Design the panel that closes a cut-off corner of a motion platform's base cover. Measured from its lower outside edge, the cover rises upright for 88 mm, slopes inward at 45 degrees for another 88 in height and depth, and then runs level to a well's edge 222 mm in from the outer face. The end panel on one side and the side panel on the other have the same rise and slope, each turned 45 degrees in plan. They leave a width of 155.6 mm at the outer face, 82.7 at the top of the slope and 79.2 at the well. The end panel is joined to it for good, with no visible seam; the side panel must come off, and is itself cut 2 mm short at this corner to leave a gap. It carries no load but a knock from a shoe. 400 a year, too large for the shop's tumbler.

One strip of 1.5 mm DC01 makes band, slope and rim, with two 45 degree bends of 1.5 mm inside radius. Three separate faces would need two more welds across every corner.

The band's outer face is cut 0.8 mm short of the sharp corner at each side. The neighbours then meet at their inner edges and leave an open groove outside, which the weld fills before it is ground flush. On the other side the same edge simply faces the removable panel, so one shape serves all four corners.

It has no screw holes, since the weld to the end panel holds it. The slope narrows evenly, following the mitre with its neighbours, and the rim stays almost parallel.

The blank is brushed on both faces instead of tumbled, which breaks the cut edges by 0.3 mm. Powder coating follows the welding.

CAD program (build123d, mm):

```python
"""Corner shell. z = 0 is the floor, 20 below the panel's lower edge; y = 0 is the band's outer face, with y inward, and x = 0 the panel's middle."""

import math
from build123d import *

SHEET, BEND_R = 1.5, 1.5
EDGE_BREAK = 0.3  # on the cut edges of panels that are too large to tumble, which are brushed
MITRE = 22.5
TAPPING_CLEAR = 5.5
CLEAR = {3: 3.4, 4: 4.5, 5: 5.5, 6: 6.6, 8: 9, 10: 11}  # clearance holes, ISO 273 medium
TAN_MITRE, ROOT2 = math.tan(math.radians(MITRE)), math.sqrt(2)
BASE = (1200, 2000, 110)  # width, length, corner cut
SHELL_Z = 20  # on levelling feet
BAND, SLOPE = 88, 88
SHELL_SEAM = 2  # between the two welded ends and the side panels; it takes up the frame's scatter
SLOPE_LENGTH = SLOPE * ROOT2
SETBACK = (BEND_R + SHEET) * TAN_MITRE  # from a 45 degree bend's tangent to its sharp outer corner
BAND_SCREW_Z = 43
FAN_X = 309
FAN_SCREWS = 105
GRILLE_HOLE, GRILLE_RINGS = 4, [(15, 8), (25, 16), (35, 24), (45, 32), (55, 40)]  # radius, holes
WELL = (920, 1632, 100)
PANEL_OPENING = (448, 104)


def outline(plane, points):
    with BuildSketch(plane) as sketch:
        Polygon(*points, align=None)
    return sketch.sketch


def discs(plane, d, places=((0, 0),)):
    with BuildSketch(plane) as sketch:
        with Locations(*places):
            Circle(d / 2)
    return sketch.sketch


def cut(sketch, depth, both=False):
    extrude(sketch, depth, both=both, mode=Mode.SUBTRACT)


def octagon(size, inset=0):
    w, l, c = size[0] / 2 - inset, size[1] / 2 - inset, size[2] - inset * (2 - ROOT2)
    return [(c - w, -l), (w - c, -l), (w, c - l), (w, l - c), (w - c, l), (c - w, l), (-w, l - c), (-w, c - l)]


def sides(size, inset=0, z=0):
    """Place and length of an octagon's sides, from the front round to the right: x along the side, y inward."""
    corners = [Vector(*p, z) for p in octagon(size, inset)]
    return [(Location((a + b) / 2, (0, 0, 45 * k)), (b - a).length) for k, (a, b) in enumerate(zip(corners, corners[1:] + corners[:1]))]


END, CORNER, SIDE = 0, 1, 2


def flange(root, spans, angle, points, radius=BEND_R):
    """Bends a wall off a sheet's edge and gives the wall's plane. The root's x runs along the bend and its y out of the sheet."""
    centre = SHEET + radius if angle > 0 else -radius
    axis = Axis(root.from_local_coords((0, 0, centre)), root.x_dir * math.copysign(1, angle))
    for x0, x1 in spans:
        revolve(outline(Plane(root.origin, root.x_dir, -root.y_dir), [(x0, 0), (x1, 0), (x1, SHEET), (x0, SHEET)]), axis, abs(angle))
    wall = Plane(root.location * Pos(0, 0, centre) * Rot(angle, 0, 0) * Pos(0, 0, -centre))
    extrude(outline(wall, points), SHEET, dir=wall.z_dir)
    return wall


def cut_edges(panel, thickness=SHEET):
    """The edges that the laser leaves on both faces of a panel, without the short ones at its bends."""
    def across(edge):
        return edge.geom_type == GeomType.LINE and math.isclose(edge.length, thickness, abs_tol=0.001)

    return ShapeList(edge for face in panel.faces() if any(map(across, face.edges())) for edge in face.edges() if edge.length > 4 * thickness)


def break_edges(edges, size, seams=()):
    """A size of 0 leaves the blank as it is cut. The seams cross a rim, and their chamfer stops short of its bend."""
    if size:
        chamfer([edge for edge in edges if edge not in seams], size)
        for edge in seams:
            root, tip = sorted((edge @ 0, edge @ 1), key=lambda end: end.Y)
            cut(outline(Plane(root, (0, 0, 1), tip - root).offset(size), [(size, 0), (0, size), (-size, 0), (0, -size)]), edge.length)


def edge_of(plane, x, y, heading=0):
    return Plane(plane.location * Pos(x, y) * Rot(0, 0, heading))


def mirrored(right_half):
    """A whole outline from its right half, given from the root outward."""
    return right_half + [(-x, y) for x, y in reversed(right_half)]


def plain_wall(half, height):
    return mirrored([(half, 0), (half, height)])


BAND_PLANE = Plane((0, 0, SHELL_Z), (-1, 0, 0), (0, 1, 0))  # a shell panel's outer face; the metal lies inward
SLOPE_FLAT = SLOPE_LENGTH - 2 * SETBACK
edge_break = EDGE_BREAK
kind = CORNER
edge_break = edge_break
screws = ()
front = False

half = sides(BASE)[kind][1] / 2 - (SHELL_SEAM if kind == SIDE else 0)
lower = half - (SETBACK + SHEET) / ROOT2 * TAN_MITRE
upper = half - (SLOPE + SETBACK) * TAN_MITRE
end_rim = (BASE[1] - WELL[1]) / 2 - SLOPE - SETBACK
side_rim = (BASE[0] - WELL[0]) / 2 - SLOPE - SETBACK
corner_rim = (sum(octagon(BASE)[3]) - sum(octagon(WELL)[3])) / ROOT2 - SLOPE - SETBACK
shift = end_rim - side_rim
seam = WELL[0] / 2 - WELL[2]
rim_edge = {
    END: [(seam, end_rim)],
    CORNER: [((WELL[2] - shift) / ROOT2, corner_rim)],
    SIDE: [(WELL[1] / 2 - WELL[2] + shift - SHELL_SEAM * (2 + ROOT2) / 2, end_rim - SHELL_SEAM * (2 + ROOT2) / 2), (WELL[1] / 2 - WELL[2], side_rim)],
}[kind]
with BuildPart() as part:
    extrude(outline(BAND_PLANE, plain_wall(lower, BAND - SETBACK)), SHEET, dir=BAND_PLANE.z_dir)
    slope = flange(edge_of(BAND_PLANE, 0, BAND - SETBACK), [(-lower, lower)], 45, mirrored([(lower, 0), (upper, SLOPE_FLAT)]))
    flange(edge_of(slope, 0, SLOPE_FLAT), [(-upper, upper)], 45, mirrored([(upper, 0), *rim_edge]))
    if screws:
        cut(discs(BAND_PLANE, TAPPING_CLEAR, [(x, BAND_SCREW_Z - SHELL_Z) for x in screws]), SHEET)
    if front:
        with BuildSketch(edge_of(slope, 0, SLOPE_FLAT / 2)):
            RectangleRounded(*PANEL_OPENING, 1)
            with Locations((-FAN_X, 0), (FAN_X, 0)):
                with GridLocations(FAN_SCREWS, FAN_SCREWS, 2, 2):
                    Circle(CLEAR[4] / 2)
                for radius, count in GRILLE_RINGS:
                    with PolarLocations(radius, count):
                        Circle(GRILLE_HOLE / 2)
        extrude(amount=SHEET, mode=Mode.SUBTRACT)
    edges = cut_edges(part)
    break_edges(edges, edge_break, edges.filter_by(Axis.Y, tolerance=1) if kind == CORNER else ())

result = part.part
```
